This is the beam between hip and knee of a crane's outrigger, 800 a year, used outdoors. All sizes are from the hip pin, along the beam and across it. A 64 mm cross boss holds the pin. The bracket's cheeks stand 134 mm apart around the beam, and a cross plate faces it 92 mm behind the pin, with a cable standing 8 mm off that plate. The beam swings from 10 degrees below level to 90 above. At the outer end two knee plates, 130 mm apart inside, start 700 mm out and there span from 36 mm below the pin's line to 72 mm above. A lifting cylinder above the beam pushes on those plates, so the beam is pulled with up to 250 kN between hip and knee. A sensor lead runs from end to end and needs shelter.

A pull of 250 kN with a cable to shelter calls for a closed tube. I take 130 × 120 mm S355 section with 6 mm walls. That is no stock size, so two channels are folded from 6 mm S355MC sheet and welded along the middle of the top and the underside, with the seams dressed flush. It fills the gap between the knee plates and leaves 2 mm a side in the bracket. Its axis runs 20 mm above the hip pin. Past the boss the pull gives 250,000 / 2,760 = 90 MPa, and the offset adds 250 kN × 20 mm on 100 cm³, 50 MPa more.

The tube ends 850 mm out, so each knee plate has 150 mm of side wall to weld to.

The inner end is cut at 20 degrees. Cut square, its top corner would swing 90 mm from the pin and catch the cable, which leaves 84 mm. The slant brings that corner in to 82 mm. Sawing gives length and slant, and the boss hole is milled through both walls at 64.2 mm, so the boss slides in for welding.

With square edges to the hole, the boss's seams would have to lie outside the walls. A fillet with 4 mm of throat stands 5.7 mm out, and the cheeks are 2 mm away. So both edges have a countersink 5 mm deep at 45 degrees, 74.2 mm across at the outside, and the seams are dressed flush. With 4 mm of throat counted on 201 mm round the boss, the two seams then bear 250,000 / (2 × 201 × 4) = 155 MPa.

The model, in CadQuery:

```python
"""Leg arm. x = 0 is at the hip pin; z = 0 is the tube's axis, 20 above the pin."""

import math
import cadquery as cq

ARM, ARM_AXIS, ARM_X, ARM_MITRE = (130, 120, 6), 20, (-42, 850), 20  # width, height, wall
HIP_BOSS_D = 64  # its wall carries the pin's pull round to the arm's thin sides
HIP_SINK = 5  # depth of the 45 degree countersinks that hold the boss's seams


def box_section(size, x):
    """A length of hollow section along x: width, height and wall, with corners of twice the wall."""
    w, h, wall = size
    start, length = cq.Workplane("YZ", origin=(x[0], 0, 0)), x[1] - x[0]
    outside = start.rect(w, h).extrude(length).edges("|X").fillet(2 * wall)
    inside = start.rect(w - 2 * wall, h - 2 * wall).extrude(length).edges("|X").fillet(wall)
    return outside.cut(inside)


lean = math.tan(math.radians(ARM_MITRE)) * 100
mitre = (
    cq.Workplane("XZ")
    .polyline([(ARM_X[0] - lean, -100), (ARM_X[0] + lean, 100), (ARM_X[0] - 100, 100), (ARM_X[0] - 100, -100)])
    .close()
    .extrude(100, both=True)
)
hip_hole = cq.Workplane("XZ").center(0, -ARM_AXIS).circle((HIP_BOSS_D + 0.2) / 2).extrude(200, both=True)
arm = box_section(ARM, (ARM_X[0] - lean, ARM_X[1])).cut(mitre).cut(hip_hole)

rim = (HIP_BOSS_D + 0.2) / 2 + HIP_SINK  # the countersink's radius at the wall's outside; its cone starts 1 further out
for s in (-1, 1):
    sink = cq.Solid.makeCone(rim + 1, rim - 9, 10, cq.Vector(0, s * (ARM[0] / 2 + 1), -ARM_AXIS), cq.Vector(0, -s, 0))
    arm = arm.cut(cq.Workplane(obj=sink))

result = arm
```
